The cells of a drone's battery are joined by bare tabs on two opposite sides. The pack's leads run down beside them and must never chafe on them. I need one cover design for both sides, which also holds the leads.

Datum: x from the pack's centre toward the tabs, y across, z up from the underside of the cell tray. The tray's edge is at x = 47. Its underside is free for you up to 21 mm either side of the middle; ribs support it beyond. The cells end at x = 46.5. The tabs are 20 mm wide and reach x = 48.4. Their joints lie between z = 19 and 46 on one side, and between 10 and 55 on the other. On the first side the end tabs, below z = 9 and above 55, must stay open for soldering.

Thin cell taps of 1.2 mm run up close outside the tabs. Leads of up to 3 mm come down at y = ±13.3, the taps among them. The case's wall is at x = 52.2. It all vibrates in flight. 600 a year.

There are less than 4 mm between tabs and case, so everything is thin. A wall of 0.8 mm stands at x = 50.2, which leaves 1.8 mm in front of the tabs for the cell taps.

On each side of it a groove of 3.4 mm holds a 3 mm lead. The groove opens outward through a gap of 2.6 mm, so the lead snaps in between its lips and stays there. The 1.2 mm cell taps would slip out through that gap, so a dab of neutral-cure silicone fixes them in their groove at its top and bottom, wiped flush to stay clear of the case. The outermost face is at 51.2 mm, 1 mm short of the case. The grooves begin 10.8 mm from the middle, just clear of the tabs.

A foot reaches 5 mm under the tray and is bonded there; at 31.6 mm wide it keeps clear of the ribs.

The wall runs from z = 9 to 52. That leaves the end tabs free for soldering, but the top joint on the other side stands 3 mm above the edge. Laying the leads with care is not enough, as the cell taps cross the edge just there and everything vibrates. Behind the wall, too, the taps run up against the joints, with only 0.6 mm of play. So every joint on both sides is covered with 0.06 mm polyimide tape, edges and all, once its tap is soldered on and before the cover is bonded in place. The end tabs are taped once they are soldered, before the taps are laid over them. Behind the wall the tape leaves the taps 0.5 mm of play.

Undercut grooves with such thin walls suit PA12 powder printing, and nylon insulates.

CAD program (FreeCAD, mm):

```python
"""Tab cover. The underside of the cell tray lies at z = 257.5 here, not at 0."""

import FreeCAD as App
import Part
from FreeCAD import Vector

TRAY_W = 94
TRAY_Z = 257.5
TAB_COVER_U, TAB_COVER_T, TAB_COVER_Z, TAB_LEAD_U, TAB_LEAD_V, TAB_GROOVE = 50.2, 0.8, (266.5, 309.5), 49.5, 13.3, 3.4


def block(x0, x1, y0, y1, z0, z1):
    return Part.makeBox(x1 - x0, y1 - y0, z1 - z0, Vector(x0, y0, z0))


t, back, foot = TAB_COVER_T, TRAY_W / 2, TRAY_Z - TAB_COVER_T
half, front = TAB_GROOVE / 2 + t, TAB_LEAD_U + TAB_GROOVE / 2

wall = block(TAB_COVER_U, TAB_COVER_U + t, half - TAB_LEAD_V, TAB_LEAD_V - half, *TAB_COVER_Z)  # the joints behind it are taped first
flange = block(back - 5, back + t, -TAB_LEAD_V - half, TAB_LEAD_V + half, foot, TRAY_Z)  # bonded under the tray
holders, grooves = [], []
for v in (-TAB_LEAD_V, TAB_LEAD_V):  # a lead snaps in between the lips of each groove; silicone fixes the thin cell taps
    holders.append(block(back, front, v - half, v + half, foot, TAB_COVER_Z[1]))
    groove = Part.makeCylinder(TAB_GROOVE / 2, TAB_COVER_Z[1] - foot, Vector(TAB_LEAD_U, v, foot))
    mouth = block(TAB_LEAD_U, front + 1, v - 1.3, v + 1.3, foot, TAB_COVER_Z[1])
    grooves.append(groove.fuse(mouth).removeSplitter())

cover = wall.multiFuse([flange] + holders).removeSplitter()
for groove in grooves:
    cover = cover.cut(groove)

result = cover.removeSplitter()
Part.show(result)
```
